Air pressure on this ring drives a slide's rod back and forth. Datum: the piston's middle, z along the rod.

- Cylinder: 16 H8, hard anodised and polished. Ball bushings guide the rod, so metal must not rub here.
- Rod: 10 mm, hardened. It has an O-ring at z 0, which stands 10.5 mm across, and two grooves, 9 mm across, from 8 to 10.5 mm each side of the datum.
- The joint to the rod must be permanent, free of end play, and add no loose pieces.
- A 2 mm air hole in the rod, centred at z 13, must stay open.
- Stock seal: double acting, 12.4 mm inside, 2.1 mm high, 1.4 mm wide. It must be replaceable.
- 184 N of thrust either way at 1.5 MPa proof pressure.
- 2,400 a year.

A permanent joint without loose pieces points to swaging: the piston itself is formed into the rod's grooves. That takes a ductile metal, so I choose 6061 in the T4 temper, turned from bar.

The middle is a 12 mm land, 15.7 mm across, which runs 0.15 mm clear of the cylinder. Its groove, 12.4 mm across and 1.9 mm wide, holds the seal with about 0.3 mm of squeeze, open to the outside for replacement.

A sleeve 12 mm across and 1 mm thick stands out at each end. As turned, its bore widens to 10.6 mm over the last 1.2 mm, so that it rides over the rod's O-ring without cutting it. Swaging then closes this mouth and presses the sleeve over the groove's inner edge at z 8 and down to the 9 mm floor. The two sleeves grip the rod from opposite sides, so no end play remains. They stop at z 10, 0.5 mm short of the outer flank, which absorbs length errors and leaves the air hole free.

The model, in build123d:

```python
"""Piston. As swaged: the sleeves are formed over the grooves' inner edges and down to their floors, which leaves no end play."""

from build123d import *

ROD_D = 10
LEAD_IN = 0.5
SWAGE_GROOVE_D = 9
SWAGE_FROM = 8
PISTON_D, PISTON_LAND, PISTON_L = 15.7, 12, 20  # the bushings carry it clear of the bore
PISTON_GROOVE_D, PISTON_GROOVE_W = 12.4, 1.9
SLEEVE_D, SWAGED_D, SWAGE_RAMP = 12, 10.9, 0.8


def half_section(*corners):
    """The sketch of a turned piece, from its corners as (diameter, z)."""
    with BuildSketch(Plane.XZ) as sketch:
        with BuildLine():
            Polyline(*[(d / 2, z) for d, z in corners], close=True)
        make_face()
    return sketch.sketch


def piston(*sleeve_end):
    """The piston, with the corners of its sleeves' ends from the outside to the bore."""
    land = PISTON_LAND / 2
    half = [
        (PISTON_GROOVE_D, PISTON_GROOVE_W / 2), (PISTON_D, PISTON_GROOVE_W / 2),
        (PISTON_D, land - LEAD_IN), (PISTON_D - 2 * LEAD_IN, land), (SLEEVE_D, land), *sleeve_end,
    ]
    with BuildPart() as part:
        revolve(half_section(*half, *[(across, -z) for across, z in reversed(half)]), Axis.Z)
    return part.part


end = PISTON_L / 2

result = piston((SLEEVE_D, SWAGE_FROM), (SWAGED_D, SWAGE_FROM + SWAGE_RAMP), (SWAGED_D, end), (SWAGE_GROOVE_D, end), (SWAGE_GROOVE_D, SWAGE_FROM), (ROD_D, SWAGE_FROM))
```
